The back of a robot's shoulder is open so that fitters can reach the wiring, and this part closes it; one per arm, 1,500 a year. Heights are from the base's mounting face, with the arm upright, and distances are behind its vertical axis. The opening is 89 mm wide. Its rim stands 33.5 mm behind up to height 250, or 33 mm at the sides above 222, then slopes forward to 11.5 mm behind at 272. Above height 213 it lies between cheeks 91 mm apart. Pads with M3 threads stand 34 mm behind, at height 196, ±50 mm from centre, and at 224, ±38 mm. Below the opening the shoulder's Ø121 skirt forms a ledge at height 182, and the upper arm, leaning back, comes down to height 290 at 12 mm behind the axis. IP40 applies.

A hood with a rim in two planes is awkward in sheet but simple to mould, so it is ABS with a 2 mm wall. The mould's parting steps along the rim, which leaves a gap of about 0.5 mm to the casting at the top and bottom, inside what IP40 allows. At the sides a plain rim misses IP40: it is 87.5 mm wide, so it stands 0.7 mm inside the opening's edge and, above height 222, 1 mm behind it. That leaves 1.2 mm, where a 1 mm wire must not get in. So each side wall has a lip, 1.5 mm thick, that reaches 2 mm forward of the rim into the opening, from height 185 to 257. With the lips 88.4 mm apart over their outer faces, the side gap is 0.3 mm. From 219 to 229 they make way for the bosses of the upper screws. The upper outer corner of each boss lies 1 mm forward of the rim, which would still let the wire in, so from 225 to 229 the lip goes on 0.5 mm high and leaves 0.5 mm.

The hood is just under 90 mm wide, to pass between the cheeks, and 29 mm deep. It starts just above the ledge, and its sloping top comes no nearer than about 12 mm to the upper arm.

The lower screws lie outside the hood's sides, so two flat ears, 110 mm across, take them. The upper two sit in notches. The top edges and the upright corners at the sides are rounded 3.5 mm outside and 1.5 mm inside, which keeps the wall even there; the bottom edges and the back's upright corners are sharp outside and rounded 1 mm inside. The back carries an upright rib and a level one, with a small block above their crossing.

CAD program (CadQuery, mm):

```python
"""Rear cover."""

from math import degrees, radians, tan
import cadquery as cq

CLEAR = {2.5: 2.9, 3: 3.4, 4: 4.5, 5: 5.5, 6: 6.6, 8: 9}

SHOULDER_BACK = -34
BACK_COVER_SCREWS = [(196, -50), (196, 50), (224, -38), (224, 38)]
COVER_WALL = 2
COVER_DRAFT = 2
BOSS_FILLET = 1
BACK_COVER_PLAN = [(-62.5, 0), (-62, 27), (-42, 43.5), (0, 44.9)]
BACK_COVER_RIBS = [(54, 5, 212), (3, 50, 196), (8, 9, 203)]  # height, width, level
BACK_COVER_BLEND, BACK_COVER_CREASE = 3.5, 216  # round of the hood's edges; level at which the side creases start
BACK_COVER_SIDE = [(-66, 183.5), (0, 181.5), (0, 284.5), (-37, 261.5), (-66, 238)]
BACK_COVER_BEND = 150  # round of the roof's corner
# Lips that close the gap at the opening's sides: inner and outer face from the middle, and outlines as (level, distance behind the pads).
# They are rooted 1 mm deep in the wall; between them lies the boss of the upper screw, and the upper lip runs on over its corner, 0.5 mm high
BACK_COVER_LIP = (42.7, 44.2)
BACK_COVER_LIPS = [[(185, 1), (219, 1), (219, -2), (185, -2)],
                   [(225, 1), (250.3, 1), (257, -5.7), (257, -8.7), (250.3, -2), (229, -2), (229, -0.5), (225, -0.5)]]


def inset(profile, by):
    return profile.offset2D(-by, "intersection") if by else profile


def pad(w, h, at, height, taper):
    """A drafted block with rounded corners, standing on the point at."""
    r = 3 if w == 20 else 1
    sketch = cq.Sketch().rect(w, h).vertices().fillet(r)
    return cq.Workplane("XY", origin=at).placeSketch(sketch).extrude(height, taper=taper)


def screw_notches(d, floor, height, less):
    """Drafted notches for the upper screws' heads, open toward the rim. A cover's hollow goes round them."""
    drop = height + 1 - floor + (floor + 2 if less else 0)
    wide = d + 2 * less + 2 * (height + 1 - floor) * tan(radians(COVER_DRAFT))
    spots = [(z, y + 8 * y / abs(y)) for z, y in BACK_COVER_SCREWS[2:]]
    return (
        cq.Workplane("XY", origin=(0, 0, height + 1))
        .pushPoints(spots)
        .slot2D(16 + wide, wide, 90)
        .extrude(-drop, taper=COVER_DRAFT)
    )


def ridges(core):
    """The sharp edges of a cover's core that would leave a notch in the moulding: not those of its foot."""
    solid = core.val()

    def sharp(edge):
        if edge.Length() < 0.001:
            return False
        middle = edge.positionAt(0.5)
        normals = [face.normalAt(middle) for face in edge.ancestors(solid, "Face").Faces()]
        if len(normals) != 2 or min(n.z for n in normals) <= -0.3:
            return False
        return degrees(normals[0].getAngle(normals[1])) > 35

    return core.edges().filter(sharp)


def rear_cover_parting(past=0):
    """All that lies on the shoulder's side of the rear cover's rim."""
    edge = [(SHOULDER_BACK, 100), (SHOULDER_BACK, 250.3), (-12, 272.3), (-12, 360)]
    return (
        cq.Workplane("XZ", origin=(0, 150, 0))
        .polyline([*[(x + past, z) for x, z in edge], (90, 360), (90, 100)])
        .close()
        .extrude(300)
    )


def rear_cover_hood(less=0):
    """The rounded hood, x forward and z up."""
    plan = [*BACK_COVER_PLAN, *[(x, -y) for x, y in reversed(BACK_COVER_PLAN[1:])]]
    side = (
        inset(cq.Workplane("XZ", origin=(0, 60, 0)).polyline(BACK_COVER_SIDE).close(), less)
        .extrude(120)
        .edges(cq.selectors.NearestToPointSelector((-37, 0, 261.5)))
        .fillet(BACK_COVER_BEND - less)
    )
    hood = (
        inset(cq.Workplane("XY", origin=(0, 0, 170)).polyline(plan).close(), less)
        .extrude(120)
        .intersect(side)
    )
    brow = hood.edges().filter(lambda e: e.BoundingBox().zmin > BACK_COVER_CREASE and e.Center().x < -5)
    corners = hood.edges("|Z").filter(lambda e: BACK_COVER_PLAN[2][0] - 5 < e.Center().x < SHOULDER_BACK)
    return hood.newObject(brow.vals() + corners.vals()).fillet(BACK_COVER_BLEND - less)


def rear_cover_skin(less=0):
    """Drawn on its rim: x up the shoulder, z backward."""
    skin = (
        rear_cover_hood(less)
        .cut(rear_cover_parting(1 if less else 0))
        .rotate((0, 0, 0), (0, 1, 0), 90)
        .translate((0, 0, SHOULDER_BACK))
        .cut(screw_notches(6.4, COVER_WALL, 30, less))
    )
    if less:
        return ridges(skin).fillet(BOSS_FILLET)

    # Ears for the lower screws, blended into the hood's sides
    level = BACK_COVER_SCREWS[0][0]
    skin = skin.union(pad(20, 110, (level, 0, 0), COVER_WALL, COVER_DRAFT))
    skin = (
        skin.edges()
        .filter(lambda e: abs(e.Center().x - level) < 1
                and abs(e.Center().y) < 45
                and abs(e.Center().z - COVER_WALL) < 0.1)
        .fillet(BOSS_FILLET)
    )

    for w, h, z in BACK_COVER_RIBS:
        skin = skin.union(pad(w, h, (z, 0, SHOULDER_BACK - BACK_COVER_PLAN[1][0] - 0.5), 1.7, 10))

    # Ribs down the slanted sides, to where the creases start
    (x0, y0), (x1, y1) = BACK_COVER_PLAN[1:3]
    z0, z1 = BACK_COVER_RIBS[1][2], BACK_COVER_CREASE
    for way in (-1, 1):
        skin = skin.union(
            cq.Workplane("XY", origin=(z0, way * (y0 - 0.4), SHOULDER_BACK - x0))
            .polygon(4, 2.4)
            .workplane(offset=x0 - x1)
            .center(z1 - z0, way * (y1 - y0))
            .polygon(4, 2.4)
            .loft(ruled=True)
        )
    return skin


screw = 3
seat = COVER_WALL

part = rear_cover_skin().cut(rear_cover_skin(COVER_WALL))

inner, outer = BACK_COVER_LIP
for way in (-1, 1):
    for lip in BACK_COVER_LIPS:
        part = part.union(
            cq.Workplane("XZ", origin=(0, way * outer, 0))
            .polyline(lip)
            .close()
            .extrude(way * (outer - inner))
        )

result = part.cut(
    cq.Workplane("XY").pushPoints(BACK_COVER_SCREWS).circle(CLEAR[screw] / 2).extrude(seat)
)
```
